The operator of a rover works it from the front of its power case, and this part, one a year, carries the upper group of controls. It covers the upper part of a 420 mm wide window in the case wall, which ends 32.6 above the plate's centre and runs on below its lower edge. The wall has M4 threads at ±224 and ±31.8 mm from the plate's centre. Corner posts limit it to ±233 sideways, the lid to 44.6 above the centre, and the next panel to 44.8 below. It takes two snap-in rocker switches (cut-out 27 × 19), two snap-in meters (52 × 42), a rotary main switch and an emergency stop button (thread 22, head 30), and two toggle switches, two lamps and a reset button (thread 12). The stop button must be easy to hit with a gloved hand. Any metal sheet here needs its own protective earth.

Everything mounts through one face, so this is a flat 2 mm sheet of 5052, 464 × 88.1, laser cut with all its openings and painted. The snap-in parts grip a sheet of this thickness.

The stop button sits near the middle, at 16, -4, with at least 19 mm clear to the lamps on one side and to the meter on the other. The rockers are at the far left, then the main switch, then each toggle beside its lamp. The meters fill the right, with the reset button low between them, away from the stop.

Round holes are 0.3 over the thread. A 4 mm hole near the right end takes a flush earth stud. Paint would insulate it, so the hole and the sheet round it on the back are masked.

Four M4 screws at the ends hold the plate, so it comes off with its wiring. The lower edge has no support between them and gives a little under a hard push. I accept that in exchange for an open window behind.

CAD program (build123d, mm):

```python
"""Switch plate."""

from build123d import *

CLEAR = {2.5: 2.9, 3: 3.4, 4: 4.5, 5: 5.5, 6: 6.6, 8: 9, 10: 11, 12: 13.5}  # ISO 273, medium
UP, DOWN = (Align.CENTER, Align.CENTER, Align.MIN), (Align.CENTER, Align.CENTER, Align.MAX)


def rod(d, z0, z1, places=(Pos(),), mode=Mode.ADD):
    """Round bars from z0 to z1 at the places."""
    with Locations(*[at * Pos(0, 0, min(z0, z1)) for at in places]):
        Cylinder(d / 2, abs(z1 - z0), align=UP, mode=mode)


def drilled(places, d, depth):
    rod(d, 1, -depth, places, Mode.SUBTRACT)


FACING = {"+z": Rot(0, 0, 0), "-z": Rot(0, 180, 0), "+x": Rot(0, 90, 0), "-x": Rot(0, -90, 0), "+y": Rot(-90, 0, 0), "-y": Rot(90, 0, 0)}


def grid(way, xs, ys, zs):
    """Places on a face that looks that way; each of xs, ys, zs is a number or several."""
    xs, ys, zs = ([v] if isinstance(v, (int, float)) else v for v in (xs, ys, zs))
    return [Pos(x, y, z) * FACING[way] for x in xs for y in ys for z in zs]


def pm(v, about=0):
    return (about - v, about + v)


SHEET_T = 2
CODINGS = {"Round connector": (8, 70), "Power connector": (2, 110), "Bus connector": (2, 150), "String connector": (4, 210), "Stop connector": (6, 250)}
CUTOUTS = {**dict.fromkeys(CODINGS, 22), "Stop button": 22, "Main switch": 22, "Control knob": 12, "Panel socket": 12, "Toggle switch": 12, "Pilot lamp": 12, "Fuse holder": 12,
           "String breaker": 12, "Reset button": 12, "Rocker switch": (27, 19), "Panel meter": (52, 42)}
SWITCH_PLATE = {"Rocker switch": [(-188, 16), (-188, -18)], "Main switch": [(-106, -8)], "Toggle switch": [(-52, 16), (-52, -20)], "Pilot lamp": [(-26, 16), (-26, -20)],
                "Stop button": [(16, -4)], "Panel meter": [(78, 0), (154, 0)], "Reset button": [(118, -34)]}
SUPPLY_PLATE = {"Rocker switch": [(-78, 0), (42, 0)], "Control knob": [(-34, -4), (4, -4)], "Panel socket": [(-180, 0), (-142, 0)]}  # another plate, not built here


def cutouts(frame, parts, t):
    """Holes for the parts of a panel whose outer face is z = 0 of frame."""
    for name, spots in parts.items():
        places, size = [frame * Pos(x, y) for x, y in spots], CUTOUTS[name]
        if isinstance(size, tuple):
            with Locations(*places):
                Box(*size, 2 * t, mode=Mode.SUBTRACT)
        else:
            drilled(places, size + 0.3, t)


RACK_UNIT = 44.45
FACIA_W = 464
FACIA_GAUGE = 448
FACIAS = {"Switch plate": (SWITCH_PLATE, 2, [3]), "Supply plate": (SUPPLY_PLATE, 1, [0.5, 1.5])}  # its parts, its height and the middle of each copy, in rack units
FACIA_STUD = Pos(198, 0) * Rot(0, 0, 90) * FACING["-z"]


def facia_screws(name):
    return grid("+z", pm(FACIA_GAUGE / 2), pm(FACIAS[name][1] * 15.9), 0)


name = "Switch plate"

parts, units, _ = FACIAS[name]
with BuildPart() as plate:
    Box(FACIA_W, units * RACK_UNIT - 0.8, SHEET_T, align=DOWN)
    drilled(facia_screws(name), CLEAR[4], SHEET_T)
    cutouts(Pos(), parts, SHEET_T)
    rod(4, 0, SHEET_T, [FACIA_STUD], Mode.SUBTRACT)

result = plate.part
```
